A hand-operated switch is held to an upright panel by one of these at each end of its housing. The same part must fit both ends. 60,000 are needed a year.

Measured from the switch's axis, which is 58 mm in front of the panel:
- The housing's end has a recess 2 mm deep and 83 mm high, open toward the panel and reaching 18.75 mm forward.
- Two M4 tie rods pass at 10.5 mm forward, 36.5 mm up, and at 10.5 mm back, 36.5 mm down. Seen from outside, the other end has the mirror image. Each rod pulls 2 kN.
- At one end a 23.2 mm journal of the hand lever turns on the axis.
- Panel bolts are M6, 12.5 mm outside the recess's floor and 50 mm apart vertically.
- An M8 earth bolt sits 44 mm behind the axis.

The load tips the bracket up or down the panel: up to 37 N m when all the conductors pull one way, and up to 21 N m from the operator's push. Indoor use.

One strip with one bend reaches from housing to panel, which suits a progressive die. It is 2 mm HC420LA, flush with the recess, and zinc plated for the earth contact.

The upright part is 82.5 mm wide and is loaded in its own plane, where it is stiff. The foot is the weak place. 37 N m over 50 mm puts 740 N on a bolt, 11.5 mm from the middle of the upright sheet. Half the width carries it: 740 × 11.5 / (41 × 2² / 6) = about 310 MPa. DC01 yields at 280 MPa at most, so a foot of it would stay bent after the full pull. I therefore chose HC420LA, which yields at 420 MPa or more. It springs back further in the die, which must overbend it to suit. The foot still needs a test. The inside bend radius is 2 mm, to keep the bend clear of the bolt's washer.

Turning the part round for the other end mirrors its rod holes. I therefore pierce four of 4.5 mm and leave two spare. The 23.5 mm hole is the lever's bearing. The foot's 7 mm slots open at the outer edge. The earth hole is 8.5 mm.

The part in build123d (millimetres):

```python
"""Bracket, of HC420LA sheet, as a foot of DC01 would stay bent. One shape for both ends, so it has two spare rod holes.
The switch's axis is z, which runs outward from the recess's floor; x is vertical and +y points to the panel."""

from build123d import *

BODY_L = 147
ROD_Y = 10.5
ROD_Z = 36.5
BRACKET_T, BRACKET_W, BRACKET_BEND_R, BRACKET_FRONT, BRACKET_CORNER = 2, 82.5, 2, 18.5, 2.5
PANEL, OVER_FEET, FOOT_CORNER = 58, 186, 5
FIXING_L, FIXING_W, SLOT_W = 172, 50, 7
EARTH_AT = 44
EARTH_HOLE = 8.5
ROD_HOLE, SHAFT_HOLE = 4.5, 23.5
BRACKET_LEGS = [(PANEL - BRACKET_T - BRACKET_BEND_R, 90), ((OVER_FEET - BODY_L) / 2 - BRACKET_T - BRACKET_BEND_R, 0)]


def bent_strip(width, t, r, legs, stretch=slice(None)):
    """A strip that starts along +y on z = 0; stretch picks some of its flats and bends."""
    at, way, path = Vector(0, t / 2), Vector(1, 0), []
    with BuildLine():
        for length, angle in legs:
            path.append(Line(at, at + way * length))
            if angle:
                path.append(JernArc(path[-1] @ 1, way, r + t / 2, angle))
            at, way = path[-1] @ 1, path[-1] % 1
    middle = Plane.YZ * Wire([line.edge() for line in path[stretch]])
    with BuildPart() as strip:
        with BuildSketch(Plane(middle @ 0, x_dir=(1, 0, 0), z_dir=middle % 0)):
            Rectangle(width, t)
        sweep(path=middle)
    return strip.part


with BuildPart() as bracket:
    add(bent_strip(BRACKET_W, BRACKET_T, BRACKET_BEND_R, BRACKET_LEGS))
    Box(BRACKET_W, BRACKET_FRONT, BRACKET_T, align=(Align.CENTER, Align.MAX, Align.MIN))
    fillet(bracket.edges().filter_by(Axis.Z).group_by(Axis.Y)[0], BRACKET_CORNER)
    fillet(bracket.edges().filter_by(Axis.Y).group_by(Axis.Z)[-1], FOOT_CORNER)
    Hole(SHAFT_HOLE / 2)
    with GridLocations(2 * ROD_Z, 2 * ROD_Y, 2, 2):
        Hole(ROD_HOLE / 2)
    with Locations((0, EARTH_AT)):
        Hole(EARTH_HOLE / 2)
    with BuildSketch(Plane.XZ.offset(-PANEL)), Locations((0, (OVER_FEET - BODY_L) / 2)), GridLocations(FIXING_W, 0, 2, 1):
        SlotCenterToCenter(OVER_FEET - FIXING_L, SLOT_W, rotation=90)
    extrude(amount=BRACKET_T, mode=Mode.SUBTRACT)

result = bracket.part
```
